- Covers two toothed belts at the rear of a welding robot's upper arm. It keeps fingers out, and spatter and dust off the belts.
- Datum: the common axis of the two large pulleys, on the rear face of the motor plate; y sideways, z up (mm).
- Plate outline: taut round a circle of radius 63 at (0, 0) and circles of radius 16 at (±76, −51) and (±76, −99).
- Belts: 46.7 in radius round the large pulleys, running to small pulleys at (±56, −75), which shift 1.5 for tension. They fill the depth from 9 to 31.
- A pulley hub and shaft on the axis reach out to 40.
- Four M5 nuts on washers 10 across hold each small pulley's motor to the plate. They sit 24.7 to either side of the pulley's centre and 24.7 above and below it, and shift with it. Their screws reach out to 10.
- M4 threads in the plate at (±42.1, 35.4) and (±62, −108).
- Carries no load but knocks; comes off for every belt change.
- 400 a year, and light, since the arm lifts it.

This is a deep tray that gets hit and has to weigh little. Cast aluminium A356 with 4 mm walls does both, where thin sheet would dent into the belts. At 400 a year a sand pattern is enough. It asks for 1.5° of draft and rounded edges, here 6 mm outside.

The rim repeats the plate's outline. Inside it, the walls clear the washers of the motors' nuts by 1 mm when the motors are shifted right out. The cover is 47 mm deep, which leaves 3 mm between its floor and the end of the pulley hub.

Four columns inside take the M4 screws. The upper two stand close to the large pulleys, so they start at only 11 mm across, and at the belts' outer edge they still clear them by 2 mm. The heads are sunk 15 mm from the outside. That keeps them out of harm and lets 40 mm screws reach the plate. Four screws free the whole cover.

CAD program (build123d, mm):

```python
"""Belt cover. x and y here are the brief's y and z; the rim lies on the plate at z = 0, and the depth runs toward -z."""

import math
from functools import cache
from build123d import *

DRAFT = 1.5
CLEAR = {3: 3.4, 4: 4.5, 5: 5.5, 6: 6.6, 8: 9, 10: 11}  # clearance holes, ISO 273
SINK = {4: 8, 5: 10, 6: 11, 8: 16, 10: 18}  # counterbores


def polar(radius, angle, centre=(0, 0)):
    return centre[0] + radius * math.cos(math.radians(angle)), centre[1] + radius * math.sin(math.radians(angle))


def bearing_to(a, b):
    return math.degrees(math.atan2(b[1] - a[1], b[0] - a[0]))


BELT_CASE = [(-76, -99, 16), (76, -99, 16), (76, -51, 16), (0, 0, 63), (-76, -51, 16)]
BELT_COVER, BELT_COVER_WALL, BELT_COVER_SCREWS = 47, 4, [polar(55, 40), polar(55, 140), (-62, -108), (62, -108)]
ON_BASE = (Align.CENTER, Align.CENTER, Align.MIN)
DOWN = (0, 0, -1)
CUT = Mode.SUBTRACT


def hull(circles, inset=0):
    """The taut outline round circles (x, y, r)."""
    circles = [(x, y, r - inset) for x, y, r in circles]
    outermost = lambda angle: max(circles, key=lambda c: c[0] * math.cos(angle) + c[1] * math.sin(angle) + c[2])
    seen = [outermost(math.radians(a / 2 + 0.25)) for a in range(720)]
    chain = [c for c, before in zip(seen, seen[-1:] + seen) if c != before]
    normals = [bearing_to(a, b) - math.degrees(math.acos((a[2] - b[2]) / math.dist(a[:2], b[:2]))) for a, b in zip(chain, chain[1:] + chain[:1])]
    with BuildSketch() as outline:
        with BuildLine():
            for a, b, arrive, leave in zip(chain, chain[1:] + chain[:1], normals[-1:] + normals, normals):
                CenterArc(a[:2], a[2], arrive, (leave - arrive) % 360)
                Line(polar(a[2], leave, a), polar(b[2], leave, b))
        make_face()
    return outline.face()


def prism(face, plane, start, end, draft=0, edge=0, mode=Mode.ADD):
    """A face extruded along a plane's normal from start to end, with draft, and its far edge rounded."""
    with BuildPart() as block:
        extrude(face if face.normal_at().Z > 0 else -face, abs(end - start), taper=draft)
        if edge:
            fillet(block.faces().sort_by(Axis.Z)[-1].edges(), edge)
    add(plane.offset(start) * (block.part if end > start else block.part.mirror(Plane.XY)), mode=mode)


def level(spots, z):
    return [(x, y, z) for x, y, *_ in spots]


def hole(spots, way, d, depth, lead=0):
    with Locations(*[Plane(spot, z_dir=way).location for spot in spots]):
        Cylinder(d / 2, depth, align=ON_BASE, mode=CUT)
        if lead:
            Cone(d / 2 + lead, d / 2, lead, align=ON_BASE, mode=CUT)


def boss(spots, way, d, height, draft=0, mode=Mode.ADD):
    with Locations(*[Plane(spot, z_dir=way).location for spot in spots]):
        if draft:
            Cone(d / 2, d / 2 - height * math.tan(math.radians(draft)), height, align=ON_BASE, mode=mode)
        else:
            Cylinder(d / 2, height, align=ON_BASE, mode=mode)


@cache
def belt_cover_outside():
    with BuildPart() as cover:
        prism(hull(BELT_CASE), Plane.XY, 0, -BELT_COVER, DRAFT, 6)
    return cover.part


@cache
def belt_cover_room():
    with BuildPart() as room:
        prism(hull(BELT_CASE, BELT_COVER_WALL), Plane.XY, 0, BELT_COVER_WALL - BELT_COVER, DRAFT, 3)
        boss(level(BELT_COVER_SCREWS, 0), DOWN, 11, BELT_COVER, -DRAFT, CUT)
    return room.part


with BuildPart() as cover:
    add(belt_cover_outside())
    add(belt_cover_room(), mode=CUT)
    hole(level(BELT_COVER_SCREWS, 0), DOWN, CLEAR[4], BELT_COVER)
    hole(level(BELT_COVER_SCREWS, -32), DOWN, SINK[4] - 0.5, BELT_COVER)

result = cover.part
```
